- Insulates and holds eight electrical contacts in the end of a moving steel piston. 0.5 A at 30 V a line.
- Piston: pocket 14 mm in diameter and 8 deep, ending on a shoulder with a 12 mm hole. A rounded keyway, 2.2 wide, is centred 7.2 from the axis at 0 degrees.
- Tool side: eight 1.5 mm pins on a 4.5 mm radius, every 45 degrees from 22.5. They enter 4 mm when the piston closes and may rub on the way in.
- Bought sleeves: barrel 1.84 mm with a barb, collar 2.2 × 0.4. They stay in for life. Spring pins plug into them and stand 2 mm above the collar's underside; they need about 1 mm of compression.
- It must not turn or work loose as tools come and go. 400 a year.

Acetal insulates, machines cleanly and gives enough to be pressed into steel, so the block is milled from it and needs no screw.

It is 14.08 mm in diameter for a press of 0.08 mm. The block enters 8 mm to the shoulder and stands 1 mm proud. A 2 mm key fixes the angle, and a chamfer round the inner end leads it in.

Each contact hole has two steps. The rear 4 mm is 1.8 mm wide and grips the sleeve's barrel and barb. The front 5 mm is 2.4 mm wide, which clears the sleeve's collar and the tool's 1.5 mm pin. The spring pin ends 3 mm below the mouth and the tool's pin enters 4 mm, which gives the 1 mm of compression.

Between neighbouring mouths 1.0 mm of plastic remains, enough to keep the lines apart at 30 V.

The model, in build123d:

```python
"""Contact block."""

from math import cos, radians, sin
from build123d import *

EDGE = 0.3  # broken edges
BLOCK_D, BLOCK_PROUD, BLOCK_IN, BLOCK_PRESS = 14, 1, 8, 0.08
KEY_R = 7.2
KEY_D = 2
KEY_BLEND = 1
CONTACT_R, CONTACT_MOUTH, CONTACTS = 4.5, 2.4, [22.5 + 45 * i for i in range(8)]  # the tool's 1.5 pins reach 4 into the mouths
CONTACT_D = 1.8
CONTACT_SEAT = 4


def polar(r, angle):
    return r * cos(radians(angle)), r * sin(radians(angle))


def around(r, angles, z=0):
    return [Pos(*polar(r, a), z) for a in angles]


UP = (Align.CENTER, Align.CENTER, Align.MIN)


def keyed(d, key):
    with BuildSketch() as sketch:
        Circle(d / 2)
        with Locations((KEY_R, 0)):
            Circle(key / 2)
        fillet([v for v in sketch.vertices() if abs(v.Y) > key / 4], KEY_BLEND)
    return sketch.sketch


with BuildPart() as block:
    Cylinder((BLOCK_D + BLOCK_PRESS) / 2, BLOCK_PROUD, align=UP)
    chamfer(block.edges().sort_by(Axis.Z)[-1], EDGE)
    extrude(keyed(BLOCK_D + BLOCK_PRESS, KEY_D), -BLOCK_IN)
    chamfer(block.edges().group_by(Axis.Z)[0], EDGE)  # lead-in
    with Locations(around(CONTACT_R, CONTACTS, BLOCK_PROUD)):
        CounterBoreHole(CONTACT_D / 2, CONTACT_MOUTH / 2, BLOCK_PROUD + CONTACT_SEAT)

result = block.part
```
